Each end of a small lifting cylinder is held by a 16 mm pin, and a pair of these pieces carries the pin, one on each side of the cylinder's 20 mm wide eye with 21 mm between them. The pin's axis lies 51 mm from the steel plate that the pair stands on. The cylinder can hold up to 6.4 kN before its valve opens, shared by the pair. Along the plate there is room for 60 mm. A carrier has four cylinders, and 1,280 pieces are needed a year.

Half of 6.4 kN is 3.2 kN on one lug. I cut it from 10 mm S235 plate: the pin then bears on 16 x 10 mm, which is 20 MPa, and no bush is needed for a joint that hardly turns.

The outline is a 38 mm wide strip with a round head about the pin. Beside the hole (38 - 16.25) x 10 = 217 mm² remain, so even as a pull the load gives only 15 MPa. The foot is a straight edge 51 mm from the hole's centre, ready for a fillet weld. The hole is 16.25 mm, because two lugs and an eye have to line up after welding. The lug is flat and symmetrical, so one laser-cut shape serves both sides of the eye and both ends of the cylinder.

The part in CadQuery (millimetres):

```python
"""Lug."""

import cadquery as cq

TOP = 350  # top of frame and walls
RAIL = (60, 100)
UNDER = TOP - RAIL[1]  # underside of the rails
DECK_TOP = 700
LIFT_DOWN, LIFT_UP = 40, 60
BEAM = (110, 40)
HEAD_T = 8
HEAD_TOP = DECK_TOP - BEAM[1]
HEAD_UNDER = HEAD_TOP - HEAD_T
RAM_STROKE = 110
RAM_CLOSED = 240
RAM_OUT = (RAM_STROKE - LIFT_DOWN - LIFT_UP) / 2 + LIFT_DOWN
BASE_T = 15
BASE_TOP = UNDER + BASE_T
LUG_T = 10
LUG_WIDTH = 38
LUG_BORE = 16.25
LUG_REACH = (HEAD_UNDER - BASE_TOP - RAM_CLOSED - RAM_OUT) / 2

lug = (
    cq.Workplane("XY")
    .moveTo(-LUG_WIDTH / 2, 0)
    .threePointArc((0, LUG_WIDTH / 2), (LUG_WIDTH / 2, 0))
    .lineTo(LUG_WIDTH / 2, -LUG_REACH)
    .lineTo(-LUG_WIDTH / 2, -LUG_REACH)
    .close()
    .moveTo(0, 0)
    .circle(LUG_BORE / 2)
    .extrude(LUG_T / 2, both=True)
)

result = lug
```
